The broad arm of a garden chair overhangs its front leg by 95 mm, and a bracket in the corner must hold it up when a hand presses 700 N near the outer edge. From that corner, the leg's flat outer face runs down and the arm's flat underside runs out, square to each other; behind the top 50 mm, an 8 mm tongue of the arm rail lies level with the leg's face and has to be held there, and the rail's shoulder butts against the bracket's rear side, standing 17 mm proud of the leg. Two go on each chair, 800 a year, in full view and in the rain.

At worst the hand makes 700 × 0.095 = 67 N m about the leg's face. A tall bracket turns this into a modest pull at the top, so I make it 120 high. The upper screw enters the leg 27 mm down and leans 22 degrees, so its lever to the toe, square to its axis, is 83 mm and the pull about 800 N, which the glue shares.

The bracket reaches 63 out, leaving only about 30 mm of arm beyond it, and slopes in at 22 degrees to a toe 18 deep. It is 18 thick, in teak, symmetrical, so one piece serves both sides of the chair.

Two screws go in square to the sloping face, so that their plugs sand off level. The upper one, 60 long, passes through the tongue into the leg and pins it. The lower one is 35 long and passes below the tongue.

A router cuts the outline, and a jig holds the piece for drilling.

The part in OpenSCAD (millimetres):

```openscad
// Bracket, lying on its leg face: from the corner under the arm, x runs down the leg and z outward.

$fn = 96;

EASE = 2;
CORNER_R = 4;  // of an outline's sharp corners
BLEND_R = 8;  // of an outline's blunt corners
LAP = 8;  // the arm rail is let into the leg's top, and its tongue runs on behind the bracket
BRACKET_T = 18;
BRACKET_H = 120;
BRACKET_TOE_H = 8;
BRACKET_SCREWS_DOWN = [48, 99];
BRACKET_TOE = 18;
BRACKET_SLOPE = 22;
SCREW_HEAD_D = 8;
HEAD_HOLE = 8.1;
SCREW_HOLE = 4.5;
SIDE_SCREW_L = 35;
BRACKET_SCREW_L = 60;
LEG_BITE = 18;
PLUG_D = 9.5;  // cut from face grain, tapped home in glue, and sanded level
PLUG_L = 5;
SINK_RIM = (HEAD_HOLE - SCREW_HEAD_D) / 2;  // from a screw's head up to where its countersink begins
eps = 0.01;

function bracket_reach(down) =
    BRACKET_TOE + (BRACKET_H - BRACKET_TOE_H - down) * tan(BRACKET_SLOPE);

function arc(centre, r, start, end) =
    let (steps = ceil(abs(end - start) * $fn / 360))
    [for (i = [0 : steps])
        let (a = start + (end - start) * i / steps)
        centre + r * [cos(a), sin(a)]];

// Outline in x and z, its toe and slope drawn in by inset; the leg and arm faces stay put
function bracket_outline(inset) = concat(
    [[0, 0], [BRACKET_H - inset, 0]],
    arc([BRACKET_H - CORNER_R, BRACKET_TOE - CORNER_R], CORNER_R - inset, 0, 90),
    arc(
        [BRACKET_H - BRACKET_TOE_H + BLEND_R * tan(BRACKET_SLOPE / 2), BRACKET_TOE + BLEND_R],
        BLEND_R + inset, 270, 270 - BRACKET_SLOPE
    ),
    [[0, bracket_reach(0) - inset / cos(BRACKET_SLOPE)]]
);

module bracket_body() {
    // Eased edges, as [y, inset] from one side to the other
    layers = concat(
        arc([EASE - BRACKET_T / 2, EASE], EASE, 180, 270),
        arc([BRACKET_T / 2 - EASE, EASE], EASE, 270, 360)
    );
    n = len(bracket_outline(0));
    last = len(layers) - 1;

    polyhedron(
        points = [for (layer = layers, p = bracket_outline(layer[1])) [p[0], layer[0], p[1]]],
        faces = concat(
            [[for (i = [n - 1 : -1 : 0]) i]],
            [for (k = [0 : last - 1], i = [0 : n - 1])
                let (
                    j = (i + 1) % n,
                    a = k * n + i,
                    b = k * n + j,
                    c = (k + 1) * n + j,
                    d = (k + 1) * n + i
                )
                each [[a, b, c], [a, c, d]]],
            [[for (i = [0 : n - 1]) last * n + i]]
        ),
        convexity = 4
    );
}

module plugged_screw_hole(sink_depth) {
    rotate_extrude()
        polygon([
            [0, eps],
            [PLUG_D / 2, eps],
            [PLUG_D / 2, -PLUG_L],
            [HEAD_HOLE / 2, -PLUG_L],
            [HEAD_HOLE / 2, -sink_depth],
            [SCREW_HOLE / 2, -sink_depth - (HEAD_HOLE - SCREW_HOLE) / 2],
            [SCREW_HOLE / 2, -BRACKET_H],
            [0, -BRACKET_H],
        ]);
}

module bracket() {
    difference() {
        bracket_body();

        // Plugged screw holes, square to the slope
        for (screw = [
            [BRACKET_SCREWS_DOWN[0], LAP, BRACKET_SCREW_L],
            [BRACKET_SCREWS_DOWN[1], 0, SIDE_SCREW_L],
        ]) {
            down = screw[0];
            lap = screw[1];
            screw_l = screw[2];
            sink_depth = (bracket_reach(down) + lap) / cos(BRACKET_SLOPE)
                - (screw_l - LEG_BITE) - SINK_RIM;
            translate([down, 0, bracket_reach(down)])
                rotate([0, BRACKET_SLOPE, 0])
                    plugged_screw_hole(sink_depth);
        }
    }
}

bracket();
```
